Close the top of a slide-in power supply's steel case. Measure x from the case's left side, y back from its front face, z from its underside.

- Side walls: inner faces at x = 1 and 94, top edges at z = 39.
- Flush M3 screws come through the walls at z = 34.5: left at y = 46 and 220, right at y = 46 and 234. The last one continues into a thread in a panel further in.
- At the front, a plate with its upper face at z = 39 has an M3 thread at x = 82.5, y = 22.5. A strip on that plate ends at y = 15.3.
- A fan fills the full height from x = 1.2 to 41.2, from y = 229 back.
- A latch moves inside the right wall, up to z = 31, between y = 12 and 20.

The case ends at y = 258 and slides in a bay, so nothing may stand above z = 40.2. It must screen radio noise. We need 100,000 a year.

The cover must lie flush, screen, and cost little at this volume, so I stamp it from 1 mm galvanised steel DX51D in a progressive die. It is a shallow channel with its top at z = 40. Its skirts hang inside the walls with 0.1 mm of play a side, giving a lapped seam instead of an open joint.

The skirts reach down to z = 30.5, which leaves room round the screws at 34.5. Ahead of y = 41 they stop at 35.5, clear of the latch. Three wall screws find M3 threads in extruded collars, so there are no loose nuts. The fourth passes a 3.6 mm clearance hole on its way to the inner panel. The top screw sits in a coined countersink.

The front edge starts at y = 15.5, 0.2 mm behind the strip. The rear left corner is cut away with 0.2 mm to the fan. A bead 0.6 mm deep is pressed inward near the left edge.

CAD program (CadQuery, mm):

```python
"""Cover."""

import cadquery as cq

WIDTH, HEIGHT, LENGTH = 95, 40, 258
T, GAP, LAP = 1, 0.2, 0.1  # sheet, bent at an inside radius of T; play at butt seams and in laps
CORNER = 0.5  # corners of stamped outlines
WALL_TOP = HEIGHT - T
COVER_Y = 15.5
SKIRT_Z, SKIRT_LOW_Z, SKIRT_STEP_Y = 30.5, 35.5, 41  # cover flanges
BEAD_X, BEAD_Y, BEAD_L, BEAD_W, BEAD_H = 6, 189, 74, 1.5, 0.6
M3, SINK_D, SINK_HOLE, COLLAR_H = 3, 5.5, 4.3, 1
SIDE_Z, RIGHT_YS = 34.5, (46, 234)
LEFT_YS = (46, 220)
TOP_SCREW = (82.5, 22.5)
FAN = 40
FAN_DEPTH = 28
FAN_X = 21.2
FAN_Y = LENGTH - T - FAN_DEPTH
CUTOUT = (FAN_X + FAN / 2 + GAP, FAN_Y - GAP)


def arch(width, top, r):
    """A block from the skirts' lower edge up to top, with its upper long edges rounded."""
    return (
        cq.Workplane("XZ", origin=(WIDTH / 2, LENGTH, SKIRT_Z))
        .box(width, top - SKIRT_Z, LENGTH - COVER_Y, centered=(True, False, False))
        .edges("|Y and >Z")
        .fillet(r)
    )


WALL_SCREWS = [
    cq.Plane((x, y, SIDE_Z), (0, 1, 0), (way, 0, 0))
    for x, way, ys in ((WIDTH, 1, RIGHT_YS), (0, -1, LEFT_YS))
    for y in ys
]
PANEL_SCREW = WALL_SCREWS[1]  # it passes through the cover into the rear panel
SKIRT_SCREWS = [at for at in WALL_SCREWS if at is not PANEL_SCREW]


def tapped(sheet, screws, depth, t=T):
    """The sheet with a tapped collar for each screw; depth runs from the screw's seat to the sheet's far face."""
    for at in screws:
        far = cq.Workplane(at).workplane(offset=-depth)
        sheet = sheet.union(far.circle((M3 + t) / 2).extrude(-COLLAR_H))
        sheet = sheet.cut(far.circle(M3 / 2).extrude(COLLAR_H + t / 2, both=True))
    return sheet


outer_width = WIDTH - 2 * (T + LAP)
cover = (
    arch(outer_width, HEIGHT, 2 * T)
    .cut(arch(outer_width - 2 * T, WALL_TOP, T))
    .cut(cq.Workplane().box(WIDTH, SKIRT_STEP_Y, SKIRT_LOW_Z, centered=False))
    .cut(
        cq.Workplane()
        .box(CUTOUT[0], LENGTH - CUTOUT[1], HEIGHT, centered=False)
        .translate((0, CUTOUT[1], 0))
    )
)

# the edges across the sheet's thickness
cover = cover.edges("|X or |Z").filter(lambda e: abs(e.Length() - T) < 1e-4).fillet(CORNER)


def bead(z):
    """The bead's tapered slot, below z."""
    return (
        cq.Workplane(cq.Plane((BEAD_X, BEAD_Y, z), (0, 1, 0), (0, 0, -1)))
        .slot2D(BEAD_L + 2 * BEAD_H, BEAD_W + 2 * BEAD_H)
        .extrude(BEAD_H, taper=45)
    )


cover = cover.union(bead(WALL_TOP)).cut(bead(HEIGHT))

# a coined seat for a flush screw
cover = (
    cover.copyWorkplane(cq.Workplane("XY", origin=(0, 0, HEIGHT)))
    .pushPoints([TOP_SCREW])
    .cskHole(SINK_HOLE, SINK_D, 90)
)
cover = (
    cover.copyWorkplane(cq.Workplane(PANEL_SCREW))
    .pushPoints([(0, 0)])
    .hole(M3 + 0.6, 3 * T)
)

result = tapped(cover, SKIRT_SCREWS, 2 * T + LAP)
```
